Closes the filler of a 10 litre spray tank on a drone. Crews open it every few minutes, in wet gloves. Datum: underside of the cap's top, mm.
- Neck: polyethylene pipe with an external M75 x 3 thread, 17 long from its mouth.
- Seal: loose rubber ring, 74.6 outside, 64 inside, 3 thick, lying against the cap's underside. The neck's mouth presses 0.35 into it.
- Vent valve: rubber, pushed into a 4 mm hole in a 3 mm wall, on the centre. It lets air in as up to 2.4 litres a minute are pumped out.
- Must not leak when the machine tips.
- Pesticides, fertiliser, sun; 200 a year.

Gloved hands settle the outside. It is 88 mm across with ten flutes, each 2.5 mm deep, milled from the top for 15 mm of the 21 mm height. The plain 6 mm below them keeps the lower edge whole. Behind each flute at least 3.5 mm of wall remains.

Inside, a relief 76 mm wide and 5 mm deep gives the seal its room and the thread tool its run-out. Below it the M75 x 3 thread is 13 mm long, over four turns, and all of it engages the neck.

The top is 3 mm thick, as the vent valve needs, with its 4 mm hole in the middle.

HDPE resists the same liquids as the tank and runs on the polyethylene neck without seizing. A mould for a threaded cap has to unscrew itself, which 200 a year do not repay, so I bore and thread it from bar.

The part in CadQuery (millimetres):

```python
"""Filler cap."""

import cadquery as cq

FILLER_D = 75
LID_D = 88
LID_H = 21
LID_TOP = 3
FLUTES, FLUTE_D, FLUTE_DEPTH, FLUTE_L = 10, 16, 2.5, 15

LID_RELIEF, LID_VENT = (FILLER_D + 1, 5), 4

bore, relief = FILLER_D / 2, LID_RELIEF[0] / 2
cap = (
    cq.Workplane("XZ")
    .polyline([
        (LID_VENT / 2, 0),
        (relief, 0),
        (relief, -LID_RELIEF[1]),
        (bore, -LID_RELIEF[1]),
        (bore, LID_TOP - LID_H),
        (LID_D / 2, LID_TOP - LID_H),
        (LID_D / 2, LID_TOP - 1),
        (LID_D / 2 - 1, LID_TOP),
        (LID_VENT / 2, LID_TOP),
    ])
    .close()
    .revolve(360, (0, 0, 0), (0, 1, 0))
)

flutes = (
    cq.Workplane("XY", origin=(0, 0, LID_TOP))
    .polarArray((LID_D + FLUTE_D) / 2 - FLUTE_DEPTH, 0, 360, FLUTES)
    .circle(FLUTE_D / 2)
    .extrude(-FLUTE_L)
)

result = cap.cut(flutes)
```
